This piece carries the sprung left wheel of a 10.6 kg serving robot. Axes, mm: x left from the robot's middle, y rearward from the axle, z up from the floor.

- Swing arm: turns on its own 31.8 tube, along x at y −61.6, z 46.9, inboard of x 128. Its case fills x 128 to 143.5.
- Arm up: its top, z 59 above the axle, rests here with 50 N.
- Arm 28° down: its 6 mm horn stops at y −45.4.
- Tyre: 72 x 17, middle at x 117.5, z 36.
- Tension spring: 0.8 wire, hooked at x 140, y 40, z 67.5.
- Microswitch: 5.8 thick from x 129.6, two 2 mm holes at y −38.7, z 68.55 ± 3.25; its lead leaves inboard.
- Chassis: underside z 16, opening at least x 103.8 to 146.5, y −82.6 to 43; bosses for 2.9 screws at (97, −36), (113, 48.5), (133, 48.5); a rib at y −56, its face at x 146.8 and 0.5 outside the arm's thrust ring.
- Deck above: z 74.5, with a recess 1 mm deep over the microswitch, which stands 12.8 tall, up to z 74.95.
- 2,000 a year.

A box open below and outboard lets the arm slide in sideways with its wheel. It is moulded in ABS, which can be heat-staked over the switch.

The arm's tube runs in two walls, the 2.2 mm inner wall and a cheek that draft thins from 3.6 mm at the roof to 3.1 mm at the tube's axis. Together they span 23.2 mm and keep the wheel's side load from tilting the arm; a rib of the chassis keeps it from sliding out. The cheek is cut away at one corner to pass the tyre, and a 19 x 26 mm window in the roof clears its crown.

A pad hangs from the roof above the axle as the arm's upper stop. After draft, about 6.9 x 2.3 mm of it lies over the arm, which would average 50/16 = 3.1 MPa. But the pad's end is level, while the arm's top falls 3.6° to the rear and 1° outboard, so the front inboard corner touches first. Bedded in by 0.1 mm, it bears on 1.6 x 5.7 / 2 = 4.6 mm², at 50/4.6 = 11 MPa on average. The pressure grows with the depth, to about 3 x 11 = 33 MPa at the corner itself, which is close to the yield of ABS, about 40 MPa, so the corner may be crushed a little as it beds in. A pad whose end slopes like the arm's top would bear all over, near 3.1 MPa. A second wall stops the horn and carries the switch on two 1.9 mm studs.

The screw ears lie under the chassis floor, so the wheel's load presses them on and doesn't pull on the screws. A 1.6 mm slot in the rear wall takes the spring's hook. The mould's gate sits in a dimple 0.6 mm deep, since the deck is only 0.1 mm above.

The model, in CadQuery:

```python
"""Left wheel housing. A box that is open below and outboard; y is measured from the axle. Two studs are heat-staked over the drop switch."""

import math
import cadquery as cq

DRAFT = 0.6
WALL = 2
GATE_DIMPLE, GATE_SINK = 4.4, 0.6  # a gate's vestige lies in such a dimple where another piece comes close
CLEAR_L = 3.2
FLOOR_Z = 16
PINION, WHEEL_1, PINION_1 = (0.5, 14, 0.3), (0.5, 56, -0.3), (0.6, 14, 0.3)
WHEEL_2, PINION_2, WHEEL_3 = (0.6, 56, -0.3), (0.8, 12, 0.3), (0.8, 48, -0.3)
BOX_H = 15.5


def apart(a, b):
    """Centre distance of two gears."""
    return a[0] * ((a[1] + b[1]) / 2 + a[2] + b[2])


def polar(r, angle, about=(0, 0)):
    return about[0] + r * math.cos(math.radians(angle)), about[1] + r * math.sin(math.radians(angle))


TRACK = 235
TYRE_D = 72
TYRE_W = 17
ARM_X, ARM_TILT, ARM_DROP, ARM_NOSE, ARM_END = 128, 10, 28, 16, 23
SHAFT_1 = apart(PINION, WHEEL_1)
SHAFT_2 = SHAFT_1 + apart(PINION_1, WHEEL_2)
ARM_L = SHAFT_2 + apart(PINION_2, WHEEL_3)
PIVOT_Y, PIVOT_Z = polar(ARM_L, 180 - ARM_TILT, (0, TYRE_D / 2))  # y from the axle
HORN = 21
HORN_D = 6
TUBE_D = 31.8
HOUSING_X, HOUSING_FRONT, HOUSING_REAR, HOUSING_TOP = 104.3, -82, 42.4, 74.4
HOUSING_ROOF, HOUSING_WALL = HOUSING_TOP - 1.6, 2.2
HOUSING_GATE = (ARM_X - 1.8, -60)  # over the cheek, the thickest wall
HOUSING_SCREWS = [(97, -36), (113, 48.5), (133, 48.5)]
SWITCH_X = 129.6
SWITCH_W = 5.8
SWITCH_HOLES = 3.25
SWITCH_HINGE, SWITCH_LEVER, SWITCH_LEVER_T = (-5.4, 5.3), 11.2, 0.3
SWITCH_PRESSED = 6.5
STUD_D, STUD_HEAD, STUD_HEAD_H = 1.9, 3.3, 0.9
SPRING_X = 140
HORN_Y, HORN_Z = polar(HORN, 90 - ARM_TILT, (PIVOT_Y, PIVOT_Z))
HORN_DOWN = polar(HORN, 90 - ARM_TILT - ARM_DROP, (PIVOT_Y, PIVOT_Z))
HORN_STOP = HORN_DOWN[0] + HORN_D / 2 + 0.2
SWITCH_Z = 68.55  # the switch stands upright behind the horn, which meets its lever in the last third of the drop
SWITCH_Y = HORN_STOP + SWITCH_HINGE[1] + polar(SWITCH_LEVER, SWITCH_PRESSED)[1] + SWITCH_LEVER_T / 2


def block(x0, x1, y0, y1, z0, z1, draft=0, plane="XY"):
    """A rectangle at z0, drawn to z1 and narrowing that way by the draft."""
    return (
        cq.Workplane(plane)
        .workplane(offset=z0)
        .center((x0 + x1) / 2, (y0 + y1) / 2)
        .rect(x1 - x0, y1 - y0)
        .extrude(z1 - z0, taper=draft)
    )


def discs(d, z0, z1, *centres, draft=0, plane="XY"):
    return cq.Workplane(plane).workplane(offset=z0).pushPoints(centres).circle(d / 2).extrude(z1 - z0, taper=draft)


def arm_top(y):
    """The height of the arm's upper side at y from the axle."""
    normal = polar(1, 90 - ARM_TILT + math.degrees(math.asin((ARM_END - ARM_NOSE) / ARM_L)))
    return PIVOT_Z + (ARM_NOSE - normal[0] * (y - PIVOT_Y)) / normal[1]


def housing_room():
    x0, x1, y0, y1 = HOUSING_X + HOUSING_WALL, 170, -100, HOUSING_REAR - HOUSING_WALL
    return (
        cq.Workplane("XY", origin=((x0 + x1) / 2, (y0 + y1) / 2, FLOOR_Z - 3))
        .placeSketch(cq.Sketch().rect(x1 - x0, y1 - y0).vertices().fillet(2))
        .extrude(HOUSING_ROOF - FLOOR_Z + 3, taper=0.5)
        .faces(">Z")
        .edges()
        .fillet(HOUSING_WALL / 2)
    )


def housing_bore():
    return discs(TUBE_D + 0.3, ARM_X, HOUSING_X - 2, (PIVOT_Y, PIVOT_Z), draft=0.5, plane="YZ")


HOUSING_WIRE_AT = (-30, 68)

roof, outer, ear = HOUSING_ROOF, ARM_X + BOX_H, FLOOR_Z - WALL
wall = SWITCH_X + 0.07

housing = (
    block(HOUSING_X, outer, HOUSING_FRONT, HOUSING_REAR, FLOOR_Z, HOUSING_TOP, 0.5)
    .union(block(HOUSING_X, outer, HOUSING_FRONT, HOUSING_REAR + 11.5, ear, FLOOR_Z))
    .union(block(92, HOUSING_X + 1, -41.5, -30.5, ear, FLOOR_Z).edges("|Z").fillet(1))
    .cut(housing_room())
    .cut(block(wall, 170, -100, SWITCH_Y + 8, roof, HOUSING_TOP))
)

# the tyre's crown runs in this window
window = (
    cq.Workplane("XY", origin=(TRACK / 2, 0, roof))
    .rect(TYRE_W + 2, 26)
    .extrude(HOUSING_TOP - roof)
    .edges("|Z")
    .fillet(2)
)
housing = housing.cut(window)

# front wall and outer cheek, which hang from the roof and take the wheel's side load
cheek = block(HOUSING_X + 1.5, ARM_X, -81.3, -77.9, roof, 27, 0.5).union(
    block(ARM_X - 3.6, ARM_X, -81.3, -38, roof, 27, 0.5)
)
# the tyre passes here
tyre_pass = (
    cq.Workplane("YZ", origin=(ARM_X - 5, 0, 0))
    .polyline([(-50, 26), (-36, 26), (-36, 41)])
    .close()
    .extrude(6)
)
housing = housing.union(cheek).cut(tyre_pass).cut(housing_bore())

# the arm's upper stop with its rib, and the wall that stops the horn and carries the drop switch
studs, proud = [(SWITCH_Y, SWITCH_Z + dz) for dz in (-SWITCH_HOLES, SWITCH_HOLES)], SWITCH_X + SWITCH_W
housing = (
    housing.union(block(ARM_X - 0.4, 135, 0.2, 2.8, roof, arm_top(1.5), DRAFT))
    .union(block(ARM_X - 0.4, wall, -21, 1, roof, arm_top(-21) + 1, DRAFT))
    .union(block(ARM_X - 1, wall, HORN_STOP - 0.1, SWITCH_Y + 4, roof, arm_top(HORN_STOP) + 0.5, DRAFT))
    .union(discs(STUD_D, SWITCH_X - 1, proud, *studs, plane="YZ"))
    .union(discs(STUD_HEAD, proud, proud + STUD_HEAD_H, *studs, plane="YZ"))
)

# the spring's hook
hook = block(
    HOUSING_REAR - 4, HOUSING_REAR + 1, HORN_Z - 0.8, HORN_Z + 0.8, SPRING_X - 0.6, outer + 1, plane="YZ"
)
housing = (
    housing.cut(hook)
    .cut(discs(4, HOUSING_X - 1, HOUSING_X + 4, HOUSING_WIRE_AT, plane="YZ"))
    .cut(discs(CLEAR_L, ear, FLOOR_Z, *HOUSING_SCREWS))
    .cut(discs(GATE_DIMPLE, HOUSING_TOP - GATE_SINK, HOUSING_TOP, HOUSING_GATE))
)

result = housing
```
